The 10 L tank of a spraying drone, a hollow polyethylene (HDPE) body with 3 mm walls, is filled through this neck, which stands on a 96 mm hole in the tank's flat roof. Heights count from the roof. The cap has an M100 × 3 internal thread that reaches 16 mm below the neck's rim, presses a soft ring of 88 to 96 mm diameter on that rim, and has a grip that hangs 26 mm below the rim and needs finger room above the roof. A strainer basket, 86.4 mm across with a 90.4 mm rim, drops in from above and must hang with its rim at roof level. It meets pesticide, sun and a cap tightened by hand to about 3 N m, and must never leak; we need 2,000 a year.

A thread and a sealing rim need truer shapes than a hollow tank can offer, so the neck is a separate piece. HDPE matches the tank, so the two can be spin-welded without a gasket.

A spigot goes 3 mm into the roof, the full wall, and a 108 mm flange lies on top; both weld. A spigot no wider than its 96 mm hole, below a flange that only just touches the roof, would have no plastic to spare for the melt. So the spigot is 96.4 mm wide, and the flange has 0.5 mm more on its underside, which makes it 3 mm thick before welding and 2.5 mm after. The weld uses both up, and the rim ends at its drawn height. The neck is injection moulded with draft, then its outside is turned and the M100 × 3 thread cut over the top 18 mm. That spares the mould a pair of slides, whose parting lines would cross the thread.

The rim stands 33 mm above the roof, so the cap's grip stays about 7 mm clear of it.

The wall is 4 mm, which leaves about 2 mm under the thread. The bore narrows from 92 mm at the rim to 91.3 mm at the roof and lets the strainer's rim through. Below that a ledge closes in to 87 mm and carries the rim, while the basket hangs into the tank.

CAD program (FreeCAD, mm):

```python
"""Filler neck."""

from math import radians, tan

import FreeCAD as App
import Part
from FreeCAD import Vector

BORE_SLOPE = tan(radians(0.6))  # draft of the bore, and of the outside as moulded
TANK_WALL = 3
TANK_TOP = 371
FILLER_D = 100
FILLER_TOP = 404
SPOUT_WALL, SPOUT_FLANGE, SPOUT_SPIGOT, SPOUT_LEDGE = 4, (4, 2.5), 2, 2.5  # wall; the flange's reach and thickness; the spigot's step inward; the ledge's width
SPIGOT_MELT, FLANGE_MELT = 0.2, 0.5  # plastic that the weld uses up, round the spigot and under the flange
FILLER_NECK = (FILLER_D, FILLER_TOP - TANK_TOP)


def neck_bore(d, depth):
    return d / 2 - SPOUT_WALL - depth * BORE_SLOPE


def neck(d, height, chased=True):
    """Spin-welded into the tank by its spigot and flange; its outside is moulded with draft and turned."""
    r, (wide, thick), ledge = d / 2, SPOUT_FLANGE, d / 2 - SPOUT_WALL - SPOUT_LEDGE
    points = [
        (neck_bore(d, height), 0),
        (ledge, 0),
        (ledge, -TANK_WALL),
        (r - SPOUT_SPIGOT - 0.5, -TANK_WALL),
        (r - SPOUT_SPIGOT + SPIGOT_MELT, 0.5 - TANK_WALL),
        (r - SPOUT_SPIGOT + SPIGOT_MELT, -FLANGE_MELT),
        (r + wide, -FLANGE_MELT),
        (r + wide, thick),
        (r if chased else r + height * BORE_SLOPE, thick),
        (r, height),
        (neck_bore(d, 0), height),
    ]
    profile = Part.makePolygon([Vector(x, 0, z) for x, z in points + points[:1]])
    return Part.Face(profile).revolve(Vector(0, 0, 0), Vector(0, 0, 1), 360)


result = neck(*FILLER_NECK)
Part.show(result)
```
